We need the middle gear of a steering train that turns a robot's wheel. It passes torque from a 20-tooth pinion to a 96-tooth gear, both module 2.5, 20° pressure angle. Their axes are 192.5 mm apart, and the middle gear's axis lies on the line between them.

Heights are from the floor of the pocket it runs in. The large gear's teeth stand from 1 to 29 mm, the pinion's from 2 to 29. The pocket is 64 mm wide. A bronze bush, 22.08 mm outside, is pressed into the gear and turns with it on a fixed pin; the bush has a 26 mm collar whose underside is at 29 mm.

The large gear transmits 200 N m steadily and 400 N m at peak, in both directions. Backlash should be about 0.2 mm a mesh. 240 a year.

The centre distance settles the teeth: 2.5 / 2 × (96 + 2N + 20) = 192.5 gives N = 19. The tip circle is 52.5 mm, which leaves almost 6 mm to each side of the pocket.

At peak the teeth carry 400 / 0.12 = 3.3 kN. Over a face of 27 mm, with a form factor of 0.31, that bends them with about 160 MPa. Every tooth is loaded on both flanks in each turn, so I want margin, and C45 gives it without alloy steel. The flanks are what soft C45 doesn't carry. Against the pinion their radii of curvature combine to 4.17 mm, and the peak force along the line of action is 3.55 kN: 0.418 × √(3550 × 210 000 / (27 × 4.17)) is about 1080 MPa, and 760 MPa at the steady load. Unhardened, C45 endures about 550 MPa, so the teeth would pit. They are therefore induction hardened to 50 to 55 HRC, flanks and roots, and endure about 1150 MPa; the bore is finished afterwards. The pinion's teeth bear the same pressure and need the same hardness. So do the large gear's: there the radii combine to 6.78 mm, which still gives about 840 MPa at peak and 600 MPa at the steady load, too much for soft C45. I ask the designers of both for teeth of 50 to 55 HRC, flanks and roots. The blank is turned and the teeth are hobbed, thinned by 0.1 mm for their share of the backlash. Sharp corners at their roots would start cracks under a load that reverses, so they have the fillet of 0.95 mm that a standard hob leaves.

The gear is 27 mm wide, from 2 mm above the floor up to the bush's collar, and matches the pinion. The bore is 22 mm, an interference of 0.08 on the bush, with a 0.5 mm lead-in at both ends for pressing. Nearly 10 mm of steel remains between bore and tooth roots.

CAD program (FreeCAD, mm):

```python
"""Idler. z = 0 is its underside, 2 mm above the pocket's floor.
Its teeth are induction hardened to 50 to 55 HRC, flanks and roots; the bore is finished afterwards."""

import math
import FreeCAD as App
import Part
from FreeCAD import Vector


def polar(r, angle):
    return Vector(r * math.cos(math.radians(angle)), r * math.sin(math.radians(angle)), 0)


LEAD_IN = 0.5
STEER_M = 2.5
IDLER_TEETH = 19
STEER_ROOT_R = 0.95  # the fillet that a standard hob leaves at the teeth's feet
BACKLASH = 0.2
GEAR_H = 28
IDLER_BUSH = 22


def led_bore(d, h):
    """A turned bore from z = 0, with a lead-in at each end."""
    points = [(0, 0), (d + 2 * LEAD_IN, 0), (d, LEAD_IN), (d, h - LEAD_IN), (d + 2 * LEAD_IN, h), (0, h), (0, 0)]
    section = Part.Face(Part.makePolygon([Vector(x / 2, 0, z) for x, z in points]))
    return section.revolve(Vector(0, 0, 0), Vector(0, 0, 1), 360)


def involute(module, teeth, root):
    """A spur gear's outline, 20 degrees, with a tooth on +X; root rounds the corners at the teeth's feet."""
    pitch_r, pressure = module * teeth / 2, math.radians(20)
    base_r, tip_r, root_r = pitch_r * math.cos(pressure), pitch_r + module, pitch_r - 1.25 * module
    inv = lambda a: math.tan(a) - a
    half = lambda r: math.degrees((math.pi * module - BACKLASH) / 4 / pitch_r + inv(pressure) - inv(math.acos(min(base_r / r, 1))))

    # each root fillet touches the root circle and the radial line below the base circle
    centre_r = root_r + root
    foot_r = math.sqrt(centre_r ** 2 - root ** 2)
    foot = half(root_r)
    heel = foot + math.degrees(math.asin(root / centre_r))

    edges = []
    for k in range(teeth):
        middle = 360 * k / teeth

        def flank(side):
            points = [polar(r, middle + side * half(r))
                      for r in [base_r + (tip_r - base_r) * f for f in (0, 0.1, 0.35, 0.65, 1)]]
            curve = Part.BSplineCurve()
            curve.interpolate(points)
            line_end = polar(foot_r, middle + side * foot)
            arc_end = polar(root_r, middle + side * heel)
            centre = polar(centre_r, middle + side * heel)
            inward = (line_end - centre) + (arc_end - centre)
            inward.normalize()
            return [
                Part.Arc(arc_end, centre + inward * root, line_end).toShape(),
                Part.LineSegment(line_end, points[0]).toShape(),
                curve.toShape(),
            ]

        edges += flank(-1)
        edges.append(Part.Arc(polar(tip_r, middle - half(tip_r)), polar(tip_r, middle), polar(tip_r, middle + half(tip_r))).toShape())
        edges += reversed(flank(1))
        edges.append(Part.Arc(polar(root_r, middle + heel),
                              polar(root_r, 360 * (k + 0.5) / teeth),
                              polar(root_r, 360 * (k + 1) / teeth - heel)).toShape())
    return Part.Face(Part.Wire(edges))


idler = involute(STEER_M, IDLER_TEETH, root=STEER_ROOT_R).extrude(Vector(0, 0, GEAR_H - 1))
idler = idler.cut(led_bore(IDLER_BUSH, GEAR_H - 1))

result = idler
Part.show(result)
```
